In the red phase, an upright riser must feed a level busbar in the next compartment. Design the link between them, for 398 A continuous.

Measure to the right from the riser's bolt. The busbar's bolt is at 337, on the same level. Riser and busbar are both 30 × 10 mm copper with flush front faces, and the link lies on these. Both bolts are M10 with 23 mm washers. At 270 the link passes a barrier through an opening 36 high and 18 deep.

A fuse holder for the control supply screws into the link from the front at 35. It is 27 wide and has an M8 stud, 9 long.

The phases run 60 apart, one above the other. A fault of 30 kA peak pushes the link up or down with 0.173 × 30² / 60 = 2.6 N/mm.

Inside air may reach 55 °C. One a panel, 120 a year.

Both joints lie in one plane and on one level, so a straight bar reaches from one to the other. I saw it from 30 × 10 mm copper, drill and tap it, and tin it for the joints. No bending and no special tool is needed.

The plain section carries 398 / 300 = 1.33 A/mm². At the fuse holder's thread it is 398 / (22 × 10) = 1.8 A/mm², over a few millimetres only.

The bar stands on edge, its 30 mm against the fault's push. Over 337 mm that push gives 2.6 × 337² / 8 = 36,900 N mm, and 36,900 / 1,500 = 25 MPa. It needs no support between the joints.

Each end runs 15 mm past the centre of its 11 mm hole, so the laps are full 30 mm squares. The M8 thread goes right through; the 9 mm stud ends 1 mm short of the back. At 35 mm the holder stands 10 mm clear of the lap bolt's washer, so either can be undone alone.

CAD program (build123d, mm):

```python
"""Red link, drawn lying on its back: x runs to the right from the riser's bolt, y up, z to the front."""

from build123d import *

POLE_PITCH = 70
POLE_X = 280
POLE_XS = [POLE_X + k * POLE_PITCH for k in (-1, 0, 1)]
BAR_W = 30
BAR_T = 10
BAR_HOLE = 11
BAR_END = 15
BUS_X = 547
TAP_FUSE_X = 35
UP = (Align.CENTER, Align.CENTER, Align.MIN)
CUT = Mode.SUBTRACT


def block(xs, ys, zs, mode=Mode.ADD, at=((0, 0),)):
    """A box between two x, two y and two z, at each place."""
    with Locations(*[(x + min(xs), y + min(ys), min(zs)) for x, y in at]):
        Box(abs(xs[1] - xs[0]), abs(ys[1] - ys[0]), abs(zs[1] - zs[0]), align=Align.MIN, mode=mode)


def about(size, middle=0):
    return middle - size / 2, middle + size / 2


def boss(d, zs, at=((0, 0),), mode=Mode.ADD):
    with Locations(*[(x, y, min(zs)) for x, y in at]):
        Cylinder(d / 2, abs(zs[1] - zs[0]), align=UP, mode=mode)


def drill(d, zs, at=((0, 0),)):
    boss(d, zs, at, CUT)


def flat_bar(span, t=BAR_T):
    """Copper bar along x with a lap hole for M10 at 0 and at span."""
    with BuildPart() as p:
        block((-BAR_END, span + BAR_END), about(BAR_W), (0, t))
        drill(BAR_HOLE, (0, t), [(0, 0), (span, 0)])
    return p.part


LINK_SPANS = [BUS_X - x for x in POLE_XS]
phase = 0

with BuildPart() as p:
    add(flat_bar(LINK_SPANS[phase]))
    drill(8, (0, BAR_T), [(TAP_FUSE_X, 0)])  # tapped M8

result = p.part
```
